- Back of a plush unicorn's left ear, the side that lies toward the head.
- A thin lining is sewn to it edge to edge in one flat plane, and the pair is then turned right side out.
- The open root, 36 mm long, is sewn to the head. The ear flops back from there.
- No more than 45 mm from root to tip, to keep the head light.
- It gets no filling, yet it must not look flat.
- A child will hold the toy by it: 90 N, and it must stay on.
- One per toy, 100,000 a year.

With no filling, the fullness must come from the cut. I use short-pile polyester plush, 1 mm thick, which is springy enough to keep a shallow bulge once it is sewn to the lining and turned. The back stands about 5 mm behind the seam plane at mid-length and flattens toward root and tip.

The outline isn't symmetrical. One edge runs nearly straight, and the other slants across to a tip about 35 mm from the root, off to one side, so the piece reads as an ear and not as a leaf. The tip is blunt, because a sharp one wouldn't turn out cleanly.

The root keeps its full 36 mm width, so a 90 N pull comes to 2.5 N per millimetre of stitching on average. The tip lies about 14 mm to one side of the root's middle, so a pull there loads the near end of the seam well above that. That still has to be tested, with the pull at the tip. The panel is cut flat with 6 mm allowances.

CAD program (CadQuery, mm):

```python
"""Back of the left ear. x runs from root to tip, with the root's seam at x = -1. The lining's seam lies at z = 0, and the back bulges toward -z."""

import math
import cadquery as cq

CLOTH = 1.0  # short-pile polyester plush
FAR = 200  # beyond every panel
EAR = [(-3, 17.5, -3, -19, 2.8, 3), (3, 19.5, 3, -17.5, 3.2, 4), (11, 21.5, 15, -12, 5, 5.5), (20, 21.5, 24, -3, 5.5, 5.2), (28, 19.5, 30.5, 6, 4.4, 4), (33, 17.5, 34.5, 9.5, 3, 3), (33.4, 15.5, 34.1, 11.5, 1.8, 1.8)]
EAR_FULL, EAR_DISH, EAR_DISH_AT, EAR_DISH_R = 2.6, 2.2, (14, 6), 8  # the lining sinks in to a hollow


def blend(rows, t):
    """The row at t (0 to 1) on the cubic B-spline that the guide rows steer."""
    spans = len(rows) - 3
    knots, k = [0] * 3 + list(range(spans + 1)) + [spans] * 3, min(int(t * spans), spans - 1)
    near = list(rows[k:k + 4])
    for level in (1, 2, 3):
        for j in range(3, level - 1, -1):
            f = (t * spans - knots[j + k]) / (knots[j + k + 4 - level] - knots[j + k])
            near[j] = [a + (b - a) * f for a, b in zip(near[j - 1], near[j])]
    return near[3]


def rings(rows, full, count, around=30, fine=600):
    """Rings of points at even steps along a stuffed shape. A row: two points in the seam plane, the depth to each side of it."""
    samples = [blend(rows, k / fine) for k in range(fine + 1)]
    run, grid = [0], []
    for a, b in zip(samples, samples[1:]):
        run.append(run[-1] + math.dist(a, b))
    for i in range(count):
        reach = i / (count - 1) * run[-1]
        k = min(sum(r <= reach for r in run), fine) - 1
        au, av, bu, bv, plus, minus = blend(rows, (k + (reach - run[k]) / (run[k + 1] - run[k])) / fine)
        ring = []
        for turn in (math.tau * (j / around - 0.25) for j in range(around)):
            r = (abs(math.cos(turn)) ** full + abs(math.sin(turn)) ** full) ** (-1 / full)
            c, d = r * math.cos(turn), r * math.sin(turn)
            f = (1 + c) / 2
            ring.append(cq.Vector(bu + (au - bu) * f, bv + (av - bv) * f, d * (plus + minus) / 2 + d * d * (plus - minus) / 2))
        grid.append(ring)
    return grid


def stuffed(grid, inset):
    """The solid lofted through the rings, with its face moved in by inset."""
    wires, n = [], len(grid[0])
    for i, ring in enumerate(grid):
        before, after = grid[max(i - 1, 0)], grid[min(i + 1, len(grid) - 1)]
        points = [p - (ring[(j + 1) % n] - ring[j - 1]).cross(after[j] - before[j]).normalized() * inset for j, p in enumerate(ring)]
        if i in (0, len(grid) - 1):  # the ends stay flat
            normal = (ring[n // 3] - ring[0]).cross(ring[-n // 3] - ring[0]).normalized()
            level = sum(p.dot(normal) for p in points) / n
            points = [p + normal * (level - p.dot(normal)) for p in points]
        loop, step = points + points[:3], n // 3

        def way(j):
            return ((loop[j + 1] - points[j - 1]) * 8 - (loop[j + 2] - points[j - 2])) * (1 / 12)

        wires.append(cq.Wire.assembleEdges([
            cq.Edge.makeSpline(loop[j:j + step + 1], tangents=[way(j), way(j + step) * 0.99], parameters=list(range(step + 1)), scale=False)
            for j in range(0, n, step)]))
    return cq.Workplane(obj=cq.Solid.makeLoft(wires))


def dish(p):
    """How far the lining sinks in at p."""
    return cq.Vector(0, 0, EAR_DISH * math.exp(-(math.dist((p.x, p.y), EAR_DISH_AT) / EAR_DISH_R) ** 2) * (p.z > 0))


def ear_shape(inset):
    return stuffed([[p - dish(p) for p in ring] for ring in rings(EAR, EAR_FULL, 22)], inset)


# the cloth between the seam planes
seams = cq.Workplane("XY", origin=(-1, -FAR, -FAR)).box(FAR + 1, 2 * FAR, FAR, centered=False)
result = ear_shape(0).intersect(seams).cut(ear_shape(CLOTH))
```
